- Leads an air hose from a robot's wrist in an arch, out and over to the gripper below.
- Datum: midpoint between two M8 threads, one 20 mm above and one 20 mm below it, in a vertical machined face on the wrist.
- First hose clamp: 34 mm outward and 86 mm up. Second: 130 mm outward and 189 mm up. Both have M8 studs 9 mm long, square to that face, and stand on the wrist's side of it.
- Load: up to 100 N at the outer clamp if the hose snags (estimate); otherwise the hose's own swing.
- It moves with the wrist in a dusty, hosed-down hall and should be easy to see.
- Yearly need: 400.

Both clamps and both screws work square to one plane, so I make the bracket as a flat, cranked plate. A laser cuts the crank for nothing, and there is no bend to hold to an angle.

The lower limb is 46 mm wide with rounded ends and carries two 9 mm holes. The upper limb, 42 mm wide, leans outward at about 47° from the horizontal and runs through both clamp points. It continues past the outer one, so the thread there has metal all round.

The plate is 10 mm S355, thick enough to hold the 9 mm studs in tapped holes. A snag of 100 N at the outer clamp, 213 mm from the upper screw, gives 21 N m. Beside that hole 37 x 10 mm remain, so the stress is about 35 MPa. Yellow paint makes it visible.

CAD program (build123d, mm):

```python
"""Hose bracket. The brief's datum lies at BRACKET_PAD on z = 0, the side that meets the wrist and carries the clamps; -x points outward and y up."""

import math
from collections import namedtuple
from build123d import *

PITCH = {3: 0.5, 4: 0.7, 5: 0.8, 6: 1, 8: 1.25, 10: 1.5, 12: 1.75, 16: 2, 20: 2.5, 24: 3}
CLEAR = {3: 3.4, 4: 4.5, 5: 5.5, 6: 6.6, 8: 9, 10: 11, 12: 13.5, 16: 17.5, 20: 22, 24: 26}
BRACKET_PAD = (-168, -112)
BRACKET_SCREWS = [(BRACKET_PAD[0], BRACKET_PAD[1] + up) for up in (20, -20)]
BRACKET_KNEE, BRACKET_TIP, BRACKET_WIDTH, BRACKET_SHEET = (-172, -58), (-312, 92), 46, 10
STUD_THREAD = 8
X, Y, Z = Vector(1, 0, 0), Vector(0, 1, 0), Vector(0, 0, 1)
CUT = Mode.SUBTRACT


def polar(r, angle, centre=(0, 0)):
    return centre[0] + r * math.cos(math.radians(angle)), centre[1] + r * math.sin(math.radians(angle))


def face(origin, out):
    """A working plane that looks along out; its x is the piece's X, or Y on a face that looks along X."""
    out = Vector(out).normalized()
    across = Y if abs(out.X) > 0.99 else X
    return Plane(origin, x_dir=across - out * across.dot(out), z_dir=out)


def level(z, way=1):
    return face((0, 0, z), Z * way)


def turned(profile, plane=Plane.XY, mode=Mode.ADD):
    """Revolves (radius, height) corners about the plane's normal; a third number rounds that corner."""
    return revolve(outline(profile, Plane(plane.origin, x_dir=plane.x_dir, z_dir=-plane.y_dir)), Axis(plane.origin, plane.z_dir), mode=mode)


def outline(points, plane=Plane.XY):
    """A sketch of straight sides through (x, y) corners; a third number rounds that corner."""
    area = sum(a[0] * b[1] - a[1] * b[0] for a, b in zip(points, [*points[1:], points[0]]))
    with BuildSketch(plane, mode=Mode.PRIVATE) as sketch:
        Polygon(*[p[:2] for p in (points if area > 0 else points[::-1])], align=None)
        for x, y, r in (p for p in points if len(p) > 2):
            fillet(sketch.vertices().sort_by_distance((x, y, 0))[0], r)
    return sketch.sketch


def wrapped(circles, plane=Plane.XY):
    """A sketch of the taut band round (x, y, radius) circles, given counter-clockwise."""
    pairs = list(zip(circles, [*circles[1:], circles[0]]))
    ways = [math.degrees(math.atan2(b[1] - a[1], b[0] - a[0]) - math.acos((a[2] - b[2]) / math.dist(a[:2], b[:2]))) for a, b in pairs]
    with BuildSketch(plane, mode=Mode.PRIVATE) as sketch:
        with BuildLine():
            for (a, b), way, onward in zip(pairs, ways, [*ways[1:], ways[0]]):
                Line(polar(a[2], way, a), polar(b[2], way, b))
                ThreePointArc(polar(b[2], way, b), polar(b[2], way + (onward - way) % 360 / 2, b), polar(b[2], onward, b))
        make_face()
    return sketch.sketch


Hole = namedtuple("Hole", "kind plane points d depth pitch above")
HOLES = []  # the hole table of the pieces built so far


def sunk(hole, profile):
    """Cuts a hole of that (radius, height) profile at each of its points, and enters it in the hole table."""
    HOLES.append(hole)
    tool = turned(profile, mode=Mode.PRIVATE)
    add([hole.plane * Pos(x, y) * tool for x, y in hole.points], mode=CUT)


def plain(kind, plane, points, d, depth, pitch=0, above=0):
    sunk(Hole(kind, plane, points, d, depth, pitch, above), [(0, above), (d / 2, above), (d / 2, -depth), (0, -depth)])


def threaded(plane, points, d, depth, pitch=None, above=0):
    """Threads through a wall."""
    plain("threaded", plane, points, d, depth, pitch or PITCH[d], above)


def cut_holes(points, d):
    """Round holes in the sketch of a laser-cut blank."""
    with Locations(*points):
        Circle(d / 2, mode=CUT)


BRACKET_STUDS = {"knee": (BRACKET_KNEE[0] - 30, BRACKET_KNEE[1] + 32), "tip": (BRACKET_TIP[0] + 14, BRACKET_TIP[1] - 15)}

with BuildPart() as bracket:
    with BuildSketch():
        half = BRACKET_WIDTH / 2
        add(wrapped([(*BRACKET_SCREWS[1], half), (*BRACKET_KNEE, half)]))
        run = Vector(BRACKET_TIP) - Vector(BRACKET_KNEE)
        with Locations(Vector(BRACKET_KNEE) + run * 0.55):
            RectangleRounded(run.length * 1.15, BRACKET_WIDTH - 4, 6, rotation=math.degrees(math.atan2(run.Y, run.X)))
        cut_holes(BRACKET_SCREWS, CLEAR[8])
    extrude(amount=BRACKET_SHEET)
    threaded(level(BRACKET_SHEET), list(BRACKET_STUDS.values()), STUD_THREAD, BRACKET_SHEET)

result = bracket.part
```
